A belt pulley outside the oil room drives the gears inside through this shaft. Zero is the joint face between room and cover; plus is outwards.

From outside in, it meets:
- pulley hub, bore 16, from +59 to +27, key 5 x 5 x 25, held by an M6 screw and washer from the end;
- lip seal for a 20 shaft, +21.5 to +14.5;
- ball bearing 6004, 20 x 42 x 12, +12 to 0;
- a wheel of 56 teeth, module 1.5, 20° pressure angle, axis 60 away, teeth from -2 to -20, to be driven at 56:24;
- a second 6004, -60 to -72.

Peak torque is 20.4 Nm either way, at up to 2,350 rpm. Reckon with 600 N of belt pull at +57. The bearing has to be pressed on without scratching the seal's track. Gear teeth can't be ground in our shop.

The diameters grow from the pulley inwards, so each piece slides past the seats that aren't its own. The pulley sits on 15.98 mm against a small shoulder. The seal runs on 19.9 mm, just under the bearing's bore, so the bearing passes over the track without touching it. The bearing seats are 20.01 mm.

The track's outer edge has a lead-in at 30° to the axis, down to 18 mm and 1.65 mm long. A plain 0.5 mm chamfer at 45° would come down only to 18.9 mm, and could cut or fold the seal's lip as it goes on. The lead-in still leaves the pulley a 1 mm shoulder.

The shaft ends 1 mm inside the pulley hub, so the washer clamps the hub and not the shaft. The M6 thread is 16 mm deep and leaves 2 mm of steel under the key seat.

Belt pull stresses the 16 mm end most. At the inner end of the keyway 600 N × 26.5 mm gives 16 Nm, about 50 MPa.

The pinion is cut in the shaft: 24 teeth of module 1.5, 20 mm wide, 2 mm wider than its wheel. A 25 mm stem carries on to the far bearing. I turn the shaft from 42CrMo4, hob the teeth to size, nitride it and grind the seats.

The part in CadQuery (millimetres):

```python
"""Input shaft, along z. The joint face, the brief's zero, is at z = -202 (GEAR_FACE), and z grows inwards, against the brief's plus."""

import math
import cadquery as cq


def polar(d, angle):
    return d / 2 * math.cos(math.radians(angle)), d / 2 * math.sin(math.radians(angle))


def pitch_d(module, teeth):
    return module * teeth


def tip_d(module, teeth):
    return module * (teeth + 2)


SLIP = 0.02
PITCH = {4: 0.7, 5: 0.8, 6: 1, 8: 1.25, 10: 1.5}
INPUT_PINION = (1.5, 24)  # module, teeth
BACKLASH = 0.04  # hobbed to size and nitrided, in place of ground teeth
GEAR_FACE = -202
BEARING_WALL = -142
BALL = (20, 42, 12)
SEAL_TRACK = 19.9
SEAL_LEAD = 18  # diameter at the outer end of the track's lead-in
BALL_SEAT = BALL[0] + 0.01
PULLEY_KEY = (5, 5, 25, 3)  # DIN 6885 A: width, height, length, depth in the shaft
PULLEY_KEY_X = -245
PULLEY_BORE = 16
GEAR_END = -200
PULLEY_SEAT = -229
PULLEY_FLOOR = -261
INNER_JOURNAL = [(25, BEARING_WALL), (BALL_SEAT, BEARING_WALL + BALL[2])]
SHAFT_START = PULLEY_FLOOR + 1
INPUT_SHAFT = [(PULLEY_BORE - SLIP, PULLEY_SEAT), (SEAL_TRACK, GEAR_FACE - BALL[2] - 1), (BALL_SEAT, GEAR_FACE),
               (25, GEAR_END), (tip_d(*INPUT_PINION), GEAR_END + 20), *INNER_JOURNAL]  # (diameter, end) of each step
PULLEY_TAP_DEPTH = 16


def contour(start, steps, edge):
    """Corners (r, z) of a row of steps. No chamfer is higher than its step."""
    points, radii = [], [0, *[d / 2 for d, _ in steps], 0]
    for k, (d, end) in enumerate(steps):
        for z, way in ((start, 1), (end, -1)):
            rise = radii[k + 1] - radii[k + 1 - way]
            points += [(d / 2 - min(edge, rise), z), (d / 2, z + way * edge)][::way] if rise > 0 else [(d / 2, z)]
        start = end
    return list(dict.fromkeys((round(r, 6), round(z, 6)) for r, z in points))


def revolved(points, z=0):
    return cq.Workplane("XZ", origin=(0, 0, z)).polyline(points).close().revolve(360, (0, 0, 0), (0, 1, 0))


def turned(start, steps, edge=0.5):
    return revolved([(0, start), *contour(start, steps, edge), (0, steps[-1][1])])


def tapped_hole(d, depth, z):
    """A tapped hole up from z, with the drill's run-out and point beyond the thread."""
    r, end = (d - PITCH[d]) / 2, depth + 3 * PITCH[d]
    return revolved([(0, 0), (d / 2, 0), (d / 2, depth), (r, depth), (r, end), (0, end + 0.6 * r)], z)


def lead_in(small, d, z):
    """What comes off a step of diameter d that starts at z, for a lead-in at 30 degrees to the axis."""
    length = (d - small) / 2 / math.tan(math.radians(30))
    return revolved([(small / 2, 0), (d / 2, length), (d / 2 + 1, length), (d / 2 + 1, 0)], z)


def tooth_gaps(module, teeth, backlash, start, width):
    """The gaps that a 20 degree hob leaves; one lies on +x."""
    r, angle = pitch_d(module, teeth) / 2, math.radians(20)
    base, root, top = r * math.cos(angle), r - 1.25 * module, tip_d(module, teeth) / 2 + 0.1
    half_gap = (module * math.pi / 4 + backlash / 2) / r

    def flank(radius, side):
        roll = math.acos(min(1, base / radius))
        return polar(2 * radius, side * math.degrees(half_gap + math.tan(roll) - roll - math.tan(angle) + angle))

    low = max(base, root + 0.4 * module)
    middle = (low + top) / 2
    gap = (
        cq.Workplane("XY", origin=(0, 0, start))
        .moveTo(*flank(root, -1))
        .lineTo(*flank(low, -1))
        .threePointArc(flank(middle, -1), flank(top, -1))
        .threePointArc((top, 0), flank(top, 1))
        .threePointArc(flank(middle, 1), flank(low, 1))
        .lineTo(*flank(root, 1))
        .close()
        .extrude(width)
        .edges("|Z and <X")
        .fillet(0.3 * module)
        .val()
    )
    return cq.Workplane("XY").polarArray(0, 0, 360, teeth).eachpoint(lambda place: gap.moved(place))


def key_seat(d, key, z):
    width, height, length, in_shaft = key
    seat = cq.Plane(origin=(d / 2 - in_shaft, 0, z), xDir=(0, 0, 1), normal=(1, 0, 0))
    return cq.Workplane(seat).slot2D(length, width).extrude(height)


result = (
    turned(SHAFT_START, INPUT_SHAFT)
    .cut(lead_in(SEAL_LEAD, SEAL_TRACK, PULLEY_SEAT))
    .cut(tooth_gaps(*INPUT_PINION, BACKLASH, GEAR_END, 20))
    .cut(key_seat(PULLEY_BORE, PULLEY_KEY, PULLEY_KEY_X))
    .cut(tapped_hole(6, PULLEY_TAP_DEPTH, SHAFT_START))
)
```
